A spin coater's spindle rises through the wet bowl. This part roofs its upper bearing. Millimetres from the bearing housing's top face.
- Housing: 66 across, bearing seat 42; the bearing ends at z −4 and must float.
- Shaft: 26 across, 6,000 rpm. The chuck's hub, 44 across, starts at z 22.
- Nitrogen, about 16 L/min, arrives through a 5 mm hole at radius 25, 0°, and must leave along the shaft.
- A fixed tube, 75 across, ends at z −6. A sponge ring, 66/83 across and 8 thick, lies on it and needs 2 of squeeze.
- Six M4 threads at radius 27: 60°, 180°, 300° for this part; 90°, 210°, 330° for screws of a baffle above.
- That baffle has a 70.2 bore from z 8 to 13, then 38 up to z 19. It must sit centred.
- Resist, PGMEA, acetone, isopropanol.
- 60 yearly.

A lip on the 26 mm shaft would rub at 8 m/s and wear, so gas does the sealing. The bore is 27 mm, which leaves 0.5 mm round the shaft and an area of 42 mm². At 16 L/min the nitrogen leaves through it at about 6 m/s. A 6 mm slot in the underside leads it there from the housing's hole.

A pilot of 41.9 mm in the bearing seat centres the collar. It ends 0.2 mm above the bearing, which can still float.

The seat on the housing presses the sponge from 8 to 6 mm. Outside it a skirt hangs 6 mm below the tube's end, so liquid drips off clear of the joint. The neck ends 1 mm above the baffle, under the chuck's hub.

A 70 mm spigot centres the baffle. Its three screws pass through the collar into the housing, while three countersunk ones hold the collar itself.

Acetal stands these solvents and machines cleanly. The collar is turned, then the slot is milled and the holes are drilled in a jig.

CAD program (CadQuery, mm):

```python
"""Shaft collar. Roof over stand tube and bearings; the purge gas leaves it along the shaft."""

import cadquery as cq

STAND_SEAL_OUT = 83
COLLAR_D, COLLAR_SPIGOT, COLLAR_SEAT_Z, COLLAR_TOP_Z = 96, 70, 236, 241
COLLAR_BORE, COLLAR_HEM_Z, PLENUM_H, PURGE_SLOT = 27, 216, 2, 6
NOSE_Z = 250
BEARING_D = 42
BEARING_W = 12
UPPER_BEARING_Z = 212
PILOT_D, PILOT_TIP_Z = BEARING_D - 0.1, UPPER_BEARING_Z + BEARING_W + 0.2  # of the shaft collar; the upper bearing floats under it
HOUSING_TOP_Z = 228
HOUSING_BORE = 36
END_BOLTS = 54
PURGE_R = 25
CLEAR = {3: 3.4, 4: 4.5, 5: 5.5, 6: 6.6, 8: 9, 10: 11}
SUNK_HEAD = 2.24  # ISO 10642, times the thread

bore, skirt, seat = COLLAR_BORE / 2, STAND_SEAL_OUT / 2, HOUSING_TOP_Z
pilot, tip = PILOT_D / 2, PILOT_TIP_Z - seat
hem, shoulder, top, nose = COLLAR_HEM_Z - seat, COLLAR_SEAT_Z - seat, COLLAR_TOP_Z - seat, NOSE_Z - 2 - seat
edge = 1  # radius of the outer edges

collar = (
    cq.Workplane("XZ")
    .moveTo(bore, PLENUM_H)
    .lineTo(HOUSING_BORE / 2, PLENUM_H)
    .lineTo(HOUSING_BORE / 2, tip)
    .lineTo(pilot, tip)
    .lineTo(pilot, 0)
    .lineTo(skirt, 0)
    .lineTo(skirt, hem)
    .lineTo(COLLAR_D / 2, hem)
    .lineTo(COLLAR_D / 2, shoulder - edge)
    .tangentArcPoint((-edge, edge))
    .lineTo(COLLAR_SPIGOT / 2, shoulder)
    .lineTo(COLLAR_SPIGOT / 2, top - edge)
    .tangentArcPoint((-edge, edge))
    .lineTo(bore + 4, top)
    .lineTo(bore + 2, nose)
    .lineTo(bore, nose)
    .close()
    .revolve(360, (0, 0, 0), (0, 1, 0))
)

# from the purge drilling to the shaft
purge_slot = (
    cq.Workplane("XY", origin=(PURGE_R - 5, 0, PLENUM_H))
    .slot2D(10 + PURGE_SLOT, PURGE_SLOT)
    .extrude(tip - PLENUM_H)
)
collar = collar.cut(purge_slot)

# collar screws, countersunk, and air ring screws between them
collar = (
    collar.copyWorkplane(cq.Workplane("XY", origin=(0, 0, top)))
    .polarArray(END_BOLTS / 2, 60, 360, 3)
    .cskHole(CLEAR[4], SUNK_HEAD * 4, 90)
    .polarArray(END_BOLTS / 2, 90, 360, 3)
    .hole(CLEAR[4])
)

result = collar
```
